Worn cutting edges in a bolt cutter are brought together again by shifting the pivot of its lever. This bolt is that pivot.

Datum: the front face of the head that holds it, with depth measured inwards.

- 0 to 3.35 mm: front cheek, with a hexagon seat 7 mm across flats.
- 3.35 to 10.65 mm: gap for the lever, which is 7 mm thick with a 6 mm bore and must turn freely.
- 10.65 to 14 mm: rear cheek, with a 5.1 mm bore.
- Behind it: an M5 washer, 1 mm, and an M5 lock nut, 6.2 mm high.

It goes in from the front. The owner must be able to move the lever's axis by up to 0.8 mm in steps, with an 8 mm spanner and no loose parts to change. The lever bears on it with 6.5 kN in the cut, which must not shift the setting. 30,000 a year.

The lever turns on a journal that stands 0.4 mm off the bolt's axis, so half a turn moves it 0.8 mm. At 6.5 kN that offset makes a torque of 2.6 Nm, and I don't trust friction to hold it. A hexagon neck, 6.9 mm across flats, locks in the seat and gives six settings. To change one, the owner slackens the nut, pushes the neck out, turns it and tightens again.

The journal is 5.9 mm in diameter. With its offset it reaches 3.35 mm from the axis, so it still passes through the 7 mm seat. Its end rests on the rear cheek, and a 5 mm pilot goes through. The nut clamps that cheek against the journal, and the lever stays free.

Bending in the journal is about 11.6 Nm, 580 MPa, so the bolt is 23MnB4, hardened. It is cold headed with an 8 mm hexagon, and the same dies form the neck and the offset journal. Seen from the head, each step lies within the one before it, so the bolt comes straight out of the die and needs no milling.

The part in OpenSCAD (millimetres):

```openscad
/*
Eccentric bolt. A hexagon neck in the front cheek, the lever's offset journal, a plain pilot in the rear cheek, which the nut clamps to the journal.

To set it: slacken the nut, push the neck out of its seat, turn it by a flat and tighten the nut again.
*/

$fn = 96;

FORK_T = 14;
FORK_GAP = 7.3;
LINK_HOLE = 6;
PLAY = 0.1;
LINK_BOLT_FLATS = 8;
LINK_BOLT_HEAD = 3.5;
LINK_BOLT_SHANK = LINK_HOLE - PLAY;
LINK_BOLT_THREAD = 5;
LINK_BOLT_LENGTH = 23;
CAM_SEAT = 7;
CAM_THROW = 0.4;
CHEEK_T = (FORK_T - FORK_GAP) / 2;
BOLT_POINT = 0.6;

// Radius and height round a chamfered head, before its hexagon is trimmed.
function head_profile(flats, head) =
    let (corner = flats / 2 / cos(30) + 0.1, crown = flats * 0.45)
    [[corner, 0], [corner, head - (corner - crown) * tan(30)], [crown, head], [0, head]];

function shank_profile(thread, length) =
    let (r = thread / 2)
    [[0, -length], [r - BOLT_POINT, -length], [r, BOLT_POINT - length], [r, 0]];

module hexagon(flats) {
    circle(d = flats / cos(30), $fn = 6);
}

module hex_bolt(flats, head, thread, length) {
    intersection() {
        rotate_extrude()
            polygon(concat(shank_profile(thread, length), head_profile(flats, head)));
        linear_extrude(height = 60, center = true)
            hexagon(flats);
    }
}

module neck() {
    translate([0, 0, -CHEEK_T])
        linear_extrude(height = CHEEK_T)
            hexagon(CAM_SEAT - PLAY);
}

// Runs up through the neck to the head.
module journal() {
    translate([CAM_THROW, 0, -CHEEK_T - FORK_GAP])
        cylinder(d = LINK_BOLT_SHANK, h = FORK_GAP + CHEEK_T / 2);
}

union() {
    hex_bolt(LINK_BOLT_FLATS, LINK_BOLT_HEAD, LINK_BOLT_THREAD, LINK_BOLT_LENGTH);
    neck();
    journal();
}
```
